Design the corner stiffener for the table that carries our palletizing arm. Take as datum the inside corner where the underside of a level beam meets an upright leg. Both are steel box sections, 200 mm wide, with 8 mm walls and 16 mm outer corner radii; the beam is 150 mm deep. The stiffener stands in that corner with its middle plane 68 mm off the tubes' centre line, near their side walls. As the arm brakes, the table sways and the corner sees up to 5 kN m in either direction. Pallets pass below, so go no further than 200 mm down the leg. Each table has eight such corners, which makes 480 a year. The joint is permanent.

Beam and leg alone meet over 150 mm of depth, so 5 kN m pulls on that joint with 33 kN. A knee reaching 190 mm down the leg makes the joint 340 mm deep and cuts the force to about 15 kN.

It is a flat piece cut from 31.75 mm mild steel plate and welded in. It runs 170 mm along the beam and 190 mm down the leg, with the free corner cut off at 45°. The ends stay blunt, 50 mm at the beam and 30 mm at the leg, so the weld can run round them instead of ending on a feather edge.

Across the diagonal it is 145 mm wide, so the stress stays below 10 MPa; strength does not set the thickness. At this thickness its outer face lies 84 mm off the centre line, just where the tubes' flat ends and the corner radius begins.

The knee's inner corner is taken off by 15 mm x 45°, because the weld that joins beam and leg fills that corner. An 8 mm fillet there would hold a sharp-cornered plate about 4 mm off both tubes; the cut clears it by about 5 mm, so the knee seats on both.

The part in FreeCAD (millimetres):

```python
"""Table knee. The origin is the inside corner of beam and leg, on one face of the plate; x runs along the beam, y down the leg."""

import FreeCAD as App
import Part
from FreeCAD import Vector

PLATE_32 = 31.75
SNIPE = 15  # clears the weld between beam and leg
KNEE = [(SNIPE, 0), (170, 0), (170, 50), (30, 190), (0, 190), (0, SNIPE)]

outline = Part.makePolygon([Vector(x, y, 0) for x, y in KNEE + KNEE[:1]])
result = Part.Face(outline).extrude(Vector(0, 0, PLATE_32))
Part.show(result)
```
